- Encloses the rear end of a motor winding and serves as the cup into which its resin is poured.
- Datum: the stator stack's rear face; heights are measured backward. The cap stands on iron between 67 and 72 mm diameter.
- A plastic insulator inside it is 66.6 mm across and 4.9 mm high. Paste seals the joint between them before the pour.
- Resin rises to 6.3 mm.
- A round cover, 65.9 mm across, lies from 6.7 to 9.2 mm and must lift out to the rear.
- The unit's rear end may reach 12 mm.
- It must insulate, and survive vacuum and −50 to +70 °C. It carries no outside load.
- Ten are needed yearly, without a mould.

The cap has to insulate, hold liquid resin and stay on as the motor's outer wall. Phenolic laminate tube does this and can be turned, so ten a year need no mould.

The outside is 70 mm and the bore 67 mm, a 1.5 mm wall. The bore leaves 0.2 mm round the insulator for the sealing paste, and a 0.3 mm chamfer leads it on.

The cap is 9.5 mm high, so it stands 0.3 mm past the cover and shields its edge. Above the resin a 0.6 mm long taper narrows the bore to 66.3 mm. That closes the gap round the cover to 0.2 mm, where the plain bore would leave 0.55 mm.

Eight arched notches, 25° wide and 2.8 mm high, are milled through the wall at the stack. They stay below the insulator's 4.9 mm rim, so rim and paste close them against the resin. The outer rear edge is rounded to 1.5 mm.

CAD program (CadQuery, mm):

```python
"""Rear cap."""

import math

import cadquery as cq

EDGE = 0.2
LEAD_IN = 0.3
POLES = 8
POLE_START = 180 / POLES
SLOT_D = 67
CAP_D = 70
CAP_L = 9.5
CAP_EDGE_R = 1.5
NOTCH_ANGLE, NOTCH_H, NOTCH_R, BLEND_R = 25, 2.8, 2, 1
REAR_CAP_BORE, REAR_CAP_LIP, REAR_CAP_TAPER = 66.3, 2.6, 0.6
RESIN_LEVEL = CAP_L - REAR_CAP_LIP - REAR_CAP_TAPER
REAR_CAP = [
    (SLOT_D, LEAD_IN), (SLOT_D + 2 * LEAD_IN, 0), (CAP_D, 0), (CAP_D, CAP_L),
    (REAR_CAP_BORE + 2 * EDGE, CAP_L), (REAR_CAP_BORE, CAP_L - EDGE),
    (REAR_CAP_BORE, CAP_L - REAR_CAP_LIP), (SLOT_D, RESIN_LEVEL),
]


def half_section(corners):
    """The sketch that a turned piece is revolved from."""
    return cq.Workplane("XZ").polyline([(d / 2, z) for d, z in corners]).close()


def sector(inner, outer, angle):
    half = math.radians(angle / 2)
    c, s = math.cos(half), math.sin(half)
    return (
        cq.Workplane("XY")
        .moveTo(inner * c, -inner * s)
        .lineTo(outer * c, -outer * s)
        .threePointArc((outer, 0), (outer * c, outer * s))
        .lineTo(inner * c, inner * s)
        .threePointArc((inner, 0), (inner * c, -inner * s))
        .close()
    )


def cap_notch():
    """The arch over one pole."""
    return (
        sector(SLOT_D / 2 - NOTCH_R, CAP_D / 2 + NOTCH_R, NOTCH_ANGLE)
        .extrude(NOTCH_H)
        .faces(">Z").edges("%LINE").fillet(NOTCH_R)
    )


def is_arch(edge):
    middle = edge.positionAt(0.5)
    on_outside = abs(math.hypot(middle.x, middle.y) - CAP_D / 2) < EDGE
    return on_outside and EDGE < middle.z < NOTCH_H + EDGE


cap = (
    half_section(REAR_CAP)
    .revolve(360, (0, 0, 0), (0, 1, 0))
    .faces(">Z").edges(cq.selectors.RadiusNthSelector(-1)).fillet(CAP_EDGE_R)
)

notch = cap_notch()
for i in range(POLES):
    cap = cap.cut(notch.rotate((0, 0, 0), (0, 0, 1), POLE_START + i * 360 / POLES))

cap = cap.edges().filter(is_arch).fillet(BLEND_R)

result = cap
```
